Needed: 2,000 a year of the surface on which a 25 mm filter membrane lies while vacuum draws liquid through it. Heights are from the ledge of the PTFE ring that holds it.

- The ring's recess is 20.6 mm across from 0.4 to 1.6 mm, then widens evenly to 21.1 mm at 2.2 mm, level with the membrane's seat. Below 0.4 mm it steps in to 20 mm.
- A star of eight radial spokes, each 1 mm wide and reaching 19.6 mm diameter, has its top at 2 mm.
- The top must finish flush with the seat and rest on the spokes, not on the step.
- It must stay in the ring when turned over at room temperature, and push out from below.
- It drains at least an 18 mm circle, at any angle to the spokes.
- Load 30 N; water, ethanol and steam.

Between the spokes' top and the seat there is just 0.2 mm, which fixes the sheet. I use stainless 316, laser slotted while flat, then drawn into a shallow cup in a small die, tumbled and coated with PTFE.

The cup is 20.8 mm across, 0.2 mm over the recess, so its skirt grips the PTFE along 0.8 mm of straight wall. The skirt ends 0.4 mm above the step, so only the spokes stop it. Keeping the skirt short keeps the blank small, and the ties between slots stretch less in drawing.

The 105 slots, 0.45 mm wide, lie on twelve circles out to 19.2 mm, inside the flat. They cross the spokes and are over 3 mm long, so none is closed by a 1 mm spoke. Ties of 0.4 mm part them along each circle, and 0.25 mm webs part the circles. Those webs are weak, so the screen must lie on its spokes; its strength under vacuum is to be tested.

The model, in build123d:

```python
"""Support screen."""

from math import degrees, pi
from build123d import *

RECESS_D = 20.6
POCKET_DEPTH = 0.4
UNDERDRAIN_T = 2
SCREEN_D, SCREEN_T, SCREEN_BEND = RECESS_D + 0.2, 0.2, 0.4  # its whole skirt is pressed into the PTFE
SCREEN_H = UNDERDRAIN_T + SCREEN_T
SKIRT_GAP = 0.4  # over the pocket's edge, so that the screen is pressed home on the spokes alone
SCREEN_FIELD, SLOT_ROWS, ROW_PITCH = 19.2, 12, 0.7  # the slots cross the spokes, and drain beside them however the two are turned
SLOT_W, SLOT_PITCH, SLOT_TIE = 0.45, 4, 0.4


def outline(corners):
    """A face through corners (x, y); a third number is the corner's radius."""
    with BuildSketch() as sketch:
        Polygon(*[corner[:2] for corner in corners], align=None)
        for x, y, *radius in corners:
            if radius:
                fillet(sketch.vertices().sort_by_distance((x, y))[0], radius[0])
    return sketch.sketch


def screen_profiles():
    """Inside and outside as (r, z, radius), from the axis to the skirt's edge."""
    def cup(r, top, bend):
        return [(0, top), (r, top, bend), (r, POCKET_DEPTH + SKIRT_GAP)]

    return cup(SCREEN_D / 2 - SCREEN_T, UNDERDRAIN_T, SCREEN_BEND), cup(SCREEN_D / 2, SCREEN_H, SCREEN_BEND + SCREEN_T)


def slot_rows():
    """Each circle of slots: its radius, their number, and the degrees between the centres of a slot's ends."""
    radii = [(SCREEN_FIELD - SLOT_W) / 2 - k * ROW_PITCH for k in range(SLOT_ROWS)]
    counts = [round(2 * pi * r / SLOT_PITCH) for r in radii]
    return [(r, count, 360 / count - degrees((SLOT_W + SLOT_TIE) / r)) for r, count in zip(radii, counts)]


inside, outside = screen_profiles()
with BuildPart() as screen:
    with BuildSketch(Plane.XZ):
        add(outline(inside + outside[::-1]))
    revolve(axis=Axis.Z)
    with BuildSketch():
        for r, count, arc in slot_rows():
            with PolarLocations(0, count):
                SlotArc(Edge.make_circle(r, start_angle=0, end_angle=arc), SLOT_W)
    extrude(amount=SCREEN_H, mode=Mode.SUBTRACT)

result = screen.part
```
